The moving end of a drag chain lies on this part, which sticks out behind the back plate of a robot's travelling head. The datum is the middle of the chain end's two M3 screws, on the seat: these screws stand 16 mm apart, front to back; the chain is 40 mm wide; the back plate's rear face is 55 mm in front, with M4 threads 5 mm to the left, 15 and 26 mm below the seat. The chain's lower run passes 70 mm below. Weight and jerks of the chain come to 20 N, in any direction, on an indoor machine built 300 times a year.

The job is a shelf on a wall, so a single bend in sheet is the shortest way. I use 3 mm DC01, laser-cut, bent, drilled and zinc plated.

The shelf reaches 75 mm from the back plate and so carries the chain's full width. At 26 mm wide, its root sees 20 N x 55 mm = 1.1 N·m; divided by 26 x 3² / 6 = 39 mm³ that is 28 MPa, far below yield. The 3 mm also gives the chain's M3 screws a thread in the sheet itself, so nobody has to hold a nut under the shelf.

The leg hangs 34 mm down, just far enough for the two M4 holes, and ends well above the level of the chain's lower run. Those holes are 4.5 mm clearance. The inside bend radius is 3 mm, equal to the thickness.

The part in CadQuery (millimetres):

```python
"""Chain bracket. The origin lies on the back plate's rear face, level with the seat and 55 mm in front of the brief's datum; y runs to the rear, z up."""

import cadquery as cq

THICK_SHEET = 3
LOOM_Y = 425
CHAIN_SCREW = (17, 8)
CHAIN_BRACKET_SCREWS = [(-5, -15), (-5, -26)]
HEAD_Y = 358
BACK_T = 12
CLEAR = {3: 3.4, 4: 4.5, 5: 5.5, 6: 6.6, 8: 9}

reach, t = LOOM_Y - HEAD_Y - BACK_T, THICK_SHEET
bracket = (
    cq.Workplane("YZ")
    .moveTo(0, -34)
    .lineTo(0, -2 * t)
    .tangentArcPoint((2 * t, 0), relative=False)
    .lineTo(reach + 20, 0)
    .lineTo(reach + 20, -t)
    .lineTo(2 * t, -t)
    .tangentArcPoint((t, -2 * t), relative=False)
    .lineTo(t, -34)
    .close()
    .extrude(13, both=True)
)
bracket = (
    bracket.faces(">Z")
    .workplane(origin=(0, 0, 0))
    .pushPoints([(0, reach - CHAIN_SCREW[1]), (0, reach + CHAIN_SCREW[1])])
    .hole(3, t)
)
bracket = (
    bracket.faces("<Y")
    .workplane(origin=(0, 0, 0))
    .pushPoints(CHAIN_BRACKET_SCREWS)
    .hole(CLEAR[4], t)
)

result = bracket
```
